- Weatherproof body of a drone's camera head, 0.48 kg in all; 120 a year.
- Datum: crossing of roll and pitch axes; lenses toward -y.
- Pitch motor: face at x = -34.5, under a 2.5 mm cap that meets the housing at x = -32; four M2 screws on a 10 mm square, put in from inside through the cap; 4 mm lead bore.
- Front panel: 88 x 46 mm, back at y = -40, centred on x = 12. M2 screws at (x, z) = (-16, ±19.3), (40, ±19.3), (29.5, -11).
- Clear views at (x, z): 19 mm at (-12.5, -1), 15.5 at (39.5, 2), 8 at (18.5, 8.5) and (18.5, -5). A 3.9 mm camera passes at (5, 11).
- Sensors stand on a removable 3 mm floor with a rim seal, underside at z = -23, and reach z = 15. They give off 7.5 W.
- A bracket behind limits the pitching body to 54 mm from the pitch axis.
- Front panel and screws are bedded in sealant. A rubber plug is at hand for a 19 mm hole in a 2.5 mm wall.
- 3 g landings.

Sensors must stay aimed, dry and cool. One milled shell of 6061-T6 does all three: it is stiff, has a single large opening and spreads the 7.5 W.

It is 88 x 87 x 46 mm, open below. The sides are 2.5 mm thick, the roof 2 mm, and the front 4 mm for the panel's threads. When pitched, the rounded rear edges pass the bracket by 2.3 mm. The floor fits inside the walls, where a 0.3 mm lead-in spares its seal. The room's corners are cut off by 9 mm, which leaves metal for four M2 floor threads.

In a 3 g landing the head pulls with 14 N, some 44 mm from the motor cap's face. That puts about 30 N on each of two motor screws. A 19 mm hole in the opposite wall lets the key reach all four, and the rubber plug then shuts it. The lead bore is still open toward the motor and could let damp in: once the leads are through, it must be filled round them with soft silicone, from inside.

The lens holes are larger than the views, so only the panel limits them. Shallow grooves in the roof add some cooling surface.

CAD program (FreeCAD, mm):

```python
"""Camera housing."""

import math

import FreeCAD as App
import Part
from FreeCAD import Vector

PITCH = {2: 0.4, 2.5: 0.45, 3: 0.5, 4: 0.7, 10: 1}
CLEAR = {2: 2.2, 2.5: 2.7, 3: 3.4}
SMALL_LEAD_IN = 0.3
JOINT_HOLE = 4.2
SERVO_SQUARE = 10
HEAD_LEFT = -32
HEAD_RIGHT = 56
HEAD_FRONT = -40
HEAD_BACK = 47
HEAD_H = 46
HEAD_WALL, HEAD_ROOF, HEAD_FACE, HEAD_R, HEAD_CORNER, FLOOR_T, FLOOR_R, FLOOR_INSET = 2.5, 2, 4, 2, 9, 3, 3.2, 3
HEAD_X = (HEAD_LEFT + HEAD_RIGHT) / 2
ZOOM, THERMAL, WIDE, RANGER_X, RANGER_Z = (-12.5, -1), (39.5, 2), (5, 11), 18.5, (8.5, -5)
ZOOM_HOLE = 24
THERMAL_HOLE = 20
BEZEL_SCREWS = [(HEAD_X + x, z) for x in (-28, 28) for z in (-19.3, 19.3)]
FACE_SCREW = (29.5, -11)
SERVICE_D = 19
ROOF_RIBS, ROOF_PANEL = range(-35, 9, 4), (-13.5, 29)
FLOOR_SCREWS = [(x, y) for x in (HEAD_LEFT + HEAD_WALL + FLOOR_INSET, HEAD_RIGHT - HEAD_WALL - FLOOR_INSET)
                for y in (HEAD_FRONT + HEAD_FACE + FLOOR_INSET, HEAD_BACK - HEAD_WALL - FLOOR_INSET)]
X, Y, Z = Vector(1, 0, 0), Vector(0, 1, 0), Vector(0, 0, 1)


def grid(width, length, x=0, y=0):
    return [(x + a * width / 2, y + b * length / 2) for a in (-1, 1) for b in (-1, 1)]


def outline(corners):
    """A closed wire through corners (x, y) or (x, y, radius)."""
    points, ends = [Vector(c[0], c[1], 0) for c in corners], []
    for k, corner in enumerate(corners):
        here = points[k]
        back, on = (points[k - 1] - here).normalize(), (points[(k + 1) % len(points)] - here).normalize()
        radius, half = corner[2] if len(corner) > 2 else 0, back.getAngle(on) / 2
        if radius:
            reach = radius / math.tan(half)
            middle = (back + on).normalize() * (radius * (1 / math.sin(half) - 1))
            ends.append((here + back * reach, here + middle, here + on * reach))
        else:
            ends.append((here,))
    edges = []
    for a, b in zip(ends, ends[1:] + ends[:1]):
        if len(a) == 3:
            edges.append(Part.Arc(*a).toShape())
        if (a[-1] - b[0]).Length > 1e-6:
            edges.append(Part.LineSegment(a[-1], b[0]).toShape())
    return Part.Wire(edges)


def rounded(width, length, radius, x=0, y=0):
    return outline([(x + a * width / 2, y + b * length / 2, radius) for a, b in ((-1, -1), (1, -1), (1, 1), (-1, 1))])


def slot(width, length, x=0, y=0):
    return rounded(width, length, min(width, length) / 2, x, y)


def prism(wire, low, high):
    return Part.Face(wire.translated(Z * low)).extrude(Z * (high - low))


def bore(diameter, depth, point, direction):
    return Part.makeCylinder(diameter / 2, depth, Vector(*point), direction)


def tapped(size, depth, point, direction):
    """A blind thread, with the tap drill's hole beyond it."""
    return [bore(size, depth, point, direction),
            bore(size - PITCH[size], depth + 2 * PITCH[size], point, direction)]


SERVO_HOLES = grid(SERVO_SQUARE, SERVO_SQUARE)


def head_room(corner, radius, gap=0.0):
    left, right, front, back = HEAD_LEFT + HEAD_WALL + gap, HEAD_RIGHT - HEAD_WALL - gap, HEAD_FRONT + HEAD_FACE + gap, HEAD_BACK - HEAD_WALL - gap
    if not corner:
        return outline([(left, front, radius), (right, front, radius), (right, back, radius), (left, back, radius)])
    points = [(left + corner, front), (right - corner, front), (right, front + corner), (right, back - corner),
              (right - corner, back), (left + corner, back), (left, back - corner), (left, front + corner)]
    return outline([(*p, radius) for p in points])


top = HEAD_H / 2
housing = prism(outline([(HEAD_LEFT, HEAD_FRONT), (HEAD_RIGHT, HEAD_FRONT), (HEAD_RIGHT, HEAD_BACK, 5), (HEAD_LEFT, HEAD_BACK, 5)]), -top, top)
rims = [e for e in housing.Edges if abs(abs(e.CenterOfMass.z) - top) < 1e-6]
housing = housing.makeFillet(HEAD_R, [e for e in rims if e.CenterOfMass.y > HEAD_FRONT + 1])

cuts = [
    prism(head_room(HEAD_CORNER, 5.2), -top, top - HEAD_ROOF),
    prism(head_room(0, FLOOR_R), -top, FLOOR_T - top),
    Part.makeLoft([head_room(0, FLOOR_R + SMALL_LEAD_IN, -SMALL_LEAD_IN).translated(Z * -top),
                   head_room(0, FLOOR_R).translated(Z * (SMALL_LEAD_IN - top))], True, True),
]
for x, y in FLOOR_SCREWS:
    cuts += tapped(2, 4, (x, y, FLOOR_T - top), Z)
for y in ROOF_RIBS:  # shallow cooling grooves in the roof
    cuts.append(prism(slot(ROOF_PANEL[1], 2.5, ROOF_PANEL[0], y), top - 0.5, top))
for (x, z), diameter in ((ZOOM, ZOOM_HOLE), (THERMAL, THERMAL_HOLE), (WIDE, 5), *[((RANGER_X, z), 10) for z in RANGER_Z]):
    cuts.append(bore(diameter, HEAD_FACE + HEAD_CORNER, (x, HEAD_FRONT, z), Y))
for x, z in (*BEZEL_SCREWS, FACE_SCREW):
    cuts.append(bore(2, 2 * HEAD_FACE, (x, HEAD_FRONT, z), Y))
cuts.append(bore(JOINT_HOLE, HEAD_WALL, (HEAD_LEFT, 0, 0), X))
for y, z in SERVO_HOLES:
    cuts.append(bore(CLEAR[2], HEAD_WALL, (HEAD_LEFT, y, z), X))
cuts.append(bore(SERVICE_D, HEAD_WALL, (HEAD_RIGHT - HEAD_WALL, 0, 0), X))  # the key reaches the pitch motor's screws

for tool in cuts:
    housing = housing.cut(tool)

result = housing.removeSplitter()
Part.show(result)
```
